Film can't be wound round the corner of a flat L-shaped busbar, so the corner needs formed insulation. This part covers one face and the edges.
- Bar: 65 x 4 mm copper, right-angled elbow in its own plane, corners R2 inside and outside, long edges R0.4. Cover each leg to 65 mm from the crossing of the centre lines.
- A second, slightly wider part comes from the other face and fits over this one's rims. Its rim reaches 3.6 mm from its own bar face. The two must overlap by 3 mm or more.
- Wound film follows on top. On the face, no more than 0.35 mm is available here.
- The bar runs at up to 90 °C and reaches 194 °C for moments in a fault.
- 6,000 a year.

Heat picks the material. Formable polyester sheet goes soft near 70 °C, while PEI film softens at about 217 °C, above the fault peak.

The part is a shallow L-shaped tray, thermoformed from 0.3 mm film and trimmed. Its inside follows the bar: 65 mm wide, with the same corner radii and the R0.4 edge. The rim goes 3.6 mm down the 4 mm edge and stops where the far rounding begins, so it never curls under the bar. With the opposite rim reaching equally far, the two overlap by 3.6 + 3.6 - 4 = 3.2 mm.

Both legs end square and open at 65 mm, where the wound film butts against them.

CAD program (FreeCAD, mm):

```python
"""Inner shell. Two trays of film enclose each elbow. The rim of layer 1 laps that of layer 0 on the bar's edges"""

import FreeCAD as App
import Part
from FreeCAD import Vector
import math

BAR_W, BAR_T = 65, 4  # half-hard copper
EDGE_R, ELBOW_R = 0.4, 2
SHELL_T = 0.3


def elbow(width, level=BAR_W, upright=BAR_W):
    """The corner of a bar in its own plane."""
    half, grow = width / 2, (width - BAR_W) / 2
    inner, outer = ELBOW_R - grow, ELBOW_R + grow
    k = 1 - math.sqrt(0.5)

    p1 = Vector(half - outer, -half, 0)
    p2 = Vector(half, -half + outer, 0)
    p3 = Vector(half, upright, 0)
    p4 = Vector(-half, upright, 0)
    p5 = Vector(-half, half + inner, 0)
    p6 = Vector(-half - inner, half, 0)
    p7 = Vector(-level, half, 0)
    p8 = Vector(-level, -half, 0)
    outer_mid = Vector(half - k * outer, -half + k * outer, 0)
    inner_mid = Vector(-half - k * inner, half + k * inner, 0)

    edges = [
        Part.Arc(p1, outer_mid, p2).toShape(),
        Part.makeLine(p2, p3),
        Part.makeLine(p3, p4),
        Part.makeLine(p4, p5),
        Part.Arc(p5, inner_mid, p6).toShape(),
        Part.makeLine(p6, p7),
        Part.makeLine(p7, p8),
        Part.makeLine(p8, p1),
    ]
    return Part.Face(Part.Wire(edges))


def bar_corner(width, thick, grow=0, reach=BAR_W):
    """The elbow from the shell's rim up, grown at the sides and top, with its upper long edges rounded."""
    # starts at the shell's rim, where the rounding of the lower edges ends
    bottom, top = EDGE_R - BAR_T / 2, thick / 2 + grow
    face = elbow(width + 2 * grow, reach, reach).translated(Vector(0, 0, bottom))
    body = face.extrude(Vector(0, 0, top - bottom))
    rims = [
        e for e in body.Edges
        if e.CenterOfMass.z > top - 0.01
        and e.CenterOfMass.x > -reach + 0.01
        and e.CenterOfMass.y < reach - 0.01
    ]
    return body.makeFillet(EDGE_R + grow, rims)


layer = 0

width = BAR_W + 2 * layer * SHELL_T
shell = bar_corner(width, BAR_T, SHELL_T).cut(bar_corner(width, BAR_T))

result = shell
Part.show(result)
```
